Two of these per machine, 120 a year, join a spindle's bearing housing to the base plate below it.

All sizes are from the spindle axis. The housing is a steel tube 138 mm across and 180 mm long. The base's top face is 131 mm below the axis. The two parts stand square to the axis, with their middles 44 mm apart. Washers 28 mm across hold the base down, centred 92 mm to each side of the axis and 23 mm outside each part's middle. The housing is lowered in from above, and everything is then welded together.

The pipe and chuck hang in front. They press the front part down with about 7 kN and pull the rear one up with about 5.5 kN. The bearing seats are ground after welding, so the stand must stay put.

Each cheek is a flat saddle: a plate on edge with a 138 mm round cut that fits the housing. It stops 25 mm below the axis, so the opening faces up and the tube drops in. The cut still wraps about 138° of the tube. That gives a seam of some 166 mm on each face, plenty for 5.5 kN.

I use 12.7 mm S235 plate, 152 mm wide. Its corners stay 9 mm from the washers, which leaves room for the welds. Below the housing the full section is 1,930 mm², so 7 kN gives under 4 MPa. The width is there for sideways stiffness and weld length.

Laser cutting makes the arc and the straight foot in one pass, so both cheeks hold the tube at the same height without a fitting step.

The part in build123d (millimetres):

```python
"""Stand cheek, drawn lying flat: the spindle axis is the Z axis, and +Y is up in the machine."""

from build123d import *

X, Y, Z = Vector(1, 0, 0), Vector(0, 1, 0), Vector(0, 0, 1)
PL13 = 12.7
BAR10 = 9.525
BED_TOP = 460
RAIL_Z = BED_TOP + BAR10
RAIL_AXIS = 27
BLOCK_TOP = 23
AXIS_Z = 680
CARRIAGE_Z = RAIL_Z + RAIL_AXIS + BLOCK_TOP
AXIS_H = AXIS_Z - CARRIAGE_Z - PL13
BARREL_D = 138
STAND_GAP = 4


def at(point, way=Z, x=None):
    """A place whose z axis points along way."""
    return Location(Plane(point, x_dir=x or (Y if abs(way.X) > 0.5 else X), z_dir=way))


def block(xs, ys, zs, mode=Mode.ADD):
    """A box between limits; a single number is a width about zero."""
    spans = [sorted(v) if isinstance(v, tuple) else (-v / 2, v / 2) for v in (xs, ys, zs)]
    with Locations(tuple(low for low, _ in spans)):
        Box(*(high - low for low, high in spans), align=Align.MIN, mode=mode)


def bosses(d, points, way, length, mode=Mode.ADD):
    with Locations(*[at(p, way) for p in points]):
        Cylinder(d / 2, length, align=(Align.CENTER, Align.CENTER, Align.MIN), mode=mode)


def disc(d, z0, z1, mode=Mode.ADD):
    bosses(d, [(0, 0, z0)], Z, z1 - z0, mode)


def bore(d, z0, z1):
    disc(d, z0, z1, Mode.SUBTRACT)


with BuildPart() as cheek:
    block(152, (STAND_GAP + PL13 - AXIS_H, -25), PL13)
    bore(BARREL_D, -PL13, PL13)

result = cheek.part
```
